A simulator deck is built as a flat box of two skins, 194 mm apart inside. Its rear edge is straight and 936 mm long, and needs a wall. The datum is the middle of that edge, at the floor skin.

What it meets:
- the floor skin, by six 4.8 mm rivets, 9.5 mm in from the edge, set from above with the wall in place;
- the top skin, by six M6 screws, 42 mm in from the edge, driven from above with no access to the back;
- inside, two ribs that end 60 mm in from the edge, 250 mm to each side of the middle, and a cross rib that holds the 5 mm top skin 461 mm in from the edge;
- both rows stand at 69, 207 and 345 mm to each side of the middle.

The deck's two rear corners stay open, because a fitter reaches through them to a control linkage. Somebody of 120 kg may step on the edge. Make 30 a year.

Nothing has to pass through this wall, so its web stays whole. What shapes it is how it is fixed. The rivets need a foot that points outward, where the gun can reach, and the screws need a flange inside. That makes a Z-section with two folds, in 3 mm 5052 sheet with a 4 mm inside radius.

The web's outer face is 22 mm in from the edge and the top flange ends at 56 mm, 4 mm short of the two ribs. The six upper holes are 8.7 mm, for clinch nuts pressed in before the deck is closed.

At 840 mm it ends 48 mm short of the edge on each side and leaves the corners free. A foot on the edge, spread over 100 mm of web, presses it with 1,200 / 300 = 4 MPa. It also bends it, since the edge lies 23.5 mm outside the web's middle: 1,200 × 23.5 = 28,200 N mm. The top skin runs on 437 mm to the cross rib and takes its share by stiffness, 3 × 5³ / 437 = 0.86 against the web's 4 × 3³ / 194 = 0.56. That leaves the web 39%, or 11,100 N mm, which is 74 MPa on 100 × 3² / 6 = 150 mm³. At 78 MPa in all it holds: 5052 in temper H32 yields at 130 MPa or more. The cut edges are broken by 0.3 mm, since arms pass them, and the part is powder-coated.

CAD program (build123d, mm):

```python
"""Rear wall. x runs along the deck's edge from its middle and y inward from the edge; the floor skin's upper face lies at z = 80."""

from build123d import *

CLEVIS_H = 75
CLINCH_HOLE, RIVET_HOLE = 8.7, 4.9
EDGE_BREAK = 0.3  # on the cut edges of plates, sheets and tubes that a hand meets
SKIN_T = 5
WALL_T = 3
BEND_R = 4
DECK_TOP = 279
FLOOR, CEILING = CLEVIS_H + SKIN_T, DECK_TOP - SKIN_T
WALL_INSET, WALL_REACH, TOP_LINE, FOOT_LINE = 22, 56, 42, 9.5  # web, end of the top flange, screws, rivets: from the deck's edge
REAR_HALF = 420
REAR_SCREWS = [-345 + 138 * k for k in range(6)]


def folded(path, t, r):
    """Section of a folded sheet whose middle follows the path, with inside bend radius r."""
    points = [Vector(p) for p in path]
    ways = [(b - a).normalized() for a, b in zip(points, points[1:])]
    lefts = [Vector(-w.Y, w.X) for w in ways]
    mitres = [lefts[0], *((a + b) / (1 + a.dot(b)) for a, b in zip(lefts, lefts[1:])), lefts[-1]]
    sides = {s: [p + m * (s * t / 2) for p, m in zip(points, mitres)] for s in (-1, 1)}
    with BuildSketch() as section:
        Polygon(*sides[-1], *sides[1][::-1], align=None)
        for k, (a, b) in enumerate(zip(ways, ways[1:]), 1):
            inner = 1 if a.cross(b).Z > 0 else -1
            for side, radius in ((-inner, r + t), (inner, r)):
                fillet(section.vertices().sort_by_distance(sides[side][k])[0], radius)
    return section.sketch


def row(stations, y=0):
    return [(x, y) for x in stations]


def holes(*rows):
    """A sketch of round holes: (diameter, places), ..."""
    return Sketch([Pos(*p) * Face(Wire.make_circle(d / 2)) for d, spots in rows for p in spots])


def deck_profile(span, foot, web, reach, rivets, screws, lines):
    """A folded wall or rib between floor and ceiling: y of the foot's edge, of the web's outside and of the top flange's edge; rivets below, clinch nuts above."""
    low, high, middle = FLOOR + WALL_T / 2, CEILING - WALL_T / 2, web + WALL_T / 2
    with BuildPart() as profile:
        extrude(Plane.YZ.offset(span[0]) * folded([(foot, low), (middle, low), (middle, high), (reach, high)], WALL_T, BEND_R), span[1] - span[0], dir=(1, 0, 0))
        extrude(Pos(0, 0, FLOOR) * holes((RIVET_HOLE, row(rivets, lines[0]))), WALL_T, mode=Mode.SUBTRACT)
        extrude(Pos(0, 0, CEILING) * holes((CLINCH_HOLE, row(screws, lines[1]))), -WALL_T, mode=Mode.SUBTRACT)
    return profile.part


def wall(span, rivets, screws):
    return deck_profile(span, 0, WALL_INSET, WALL_REACH, rivets, screws, (FOOT_LINE, TOP_LINE))


def cut_edges(sheet, t=WALL_T):
    """The edges of a folded sheet's outline and windows, on both its faces."""
    rims = sheet.faces().filter_by(lambda f: 2 * f.area / f.outer_wire().length < t and not any(e.is_closed for e in f.edges()))
    edges = [e for rim in rims for e in rim.edges()]
    return [e for e in edges if edges.count(e) == 1]


deburred = True

with BuildPart() as rear:
    add(wall((-REAR_HALF, REAR_HALF), REAR_SCREWS, REAR_SCREWS))
    if deburred:
        chamfer(cut_edges(rear), EDGE_BREAK)

result = rear.part
```
